- Keeps a ball bearing's outer ring against its shoulder when the warm aluminium hub no longer grips it.
- Outer ring: 47 mm outside; its face stands 0.15 mm proud of the hub.
- Hub: 55 mm outside, four M3 threads on a 55 mm circle, at 45° to the motor's sides, each in a boss.
- Turning parts to clear: inner ring, 28.6 mm across, and a 26 mm shaft collar that runs through the plate.
- Winding behind: plate and screw heads together stay within 3.5 mm of the ring's face. The heads are 1.65 mm high.
- Load: 150 N of thrust from the ring, both cold and at 100 °C, held without help from the bearing preload.
- Dry, inside a sealed motor. 20,000 a year.

With 3.5 mm of room and 1.65 mm gone to screw heads, a flat steel plate is the obvious form. It is pierced and blanked from galvanised strip, then tumbled. The bare cut edges are acceptable inside a sealed motor.

At 1.5 mm thick, the stack comes to 3.15 mm. The 41 mm hole overlaps the outer ring by 3 mm all round and stays over 6 mm clear of the inner ring.

The outline follows the 55 mm hub, with four 8 mm ears round the screws. The ring stands proud, so the plate touches it first and the screws bend the plate slightly over the 0.15 mm step. This keeps force on the ring as the hub grows. The 3.4 mm holes let the plate settle without locating anything.

The model, in build123d:

```python
"""Bearing plate. Clamps the front bearing's outer ring against its shoulder, hot or cold"""

from math import cos, radians, sin
from build123d import *

ABUTMENT_D = 41
FRONT_HUB_D = 55
PLATE_T = 1.5
PLATE_EAR_D = 8


def turn(point, angle):
    c, s = cos(radians(angle)), sin(radians(angle))
    return point[0] * c - point[1] * s, point[0] * s + point[1] * c


def polar(radius, angle):
    return turn((radius, 0), angle)


def circle_of(radius, count, start=0):
    return [polar(radius, start + 360 * k / count) for k in range(count)]


def plate_screws():
    """Each lies opposite a slot, where the coil ends leave most room."""
    return circle_of(FRONT_HUB_D / 2, 4, 45)


with BuildPart() as plate:
    with BuildSketch() as plan:
        Circle(FRONT_HUB_D / 2)
        with Locations(plate_screws()):
            Circle(PLATE_EAR_D / 2)
        fillet([v for v in plan.vertices() if abs(Vector(v).length - FRONT_HUB_D / 2) < 0.01 and abs(v.Y) > 1], 2)
        Circle(ABUTMENT_D / 2, mode=Mode.SUBTRACT)
    extrude(amount=PLATE_T)
    with Locations(plate_screws()):
        Hole(3.4 / 2)

result = plate.part
```
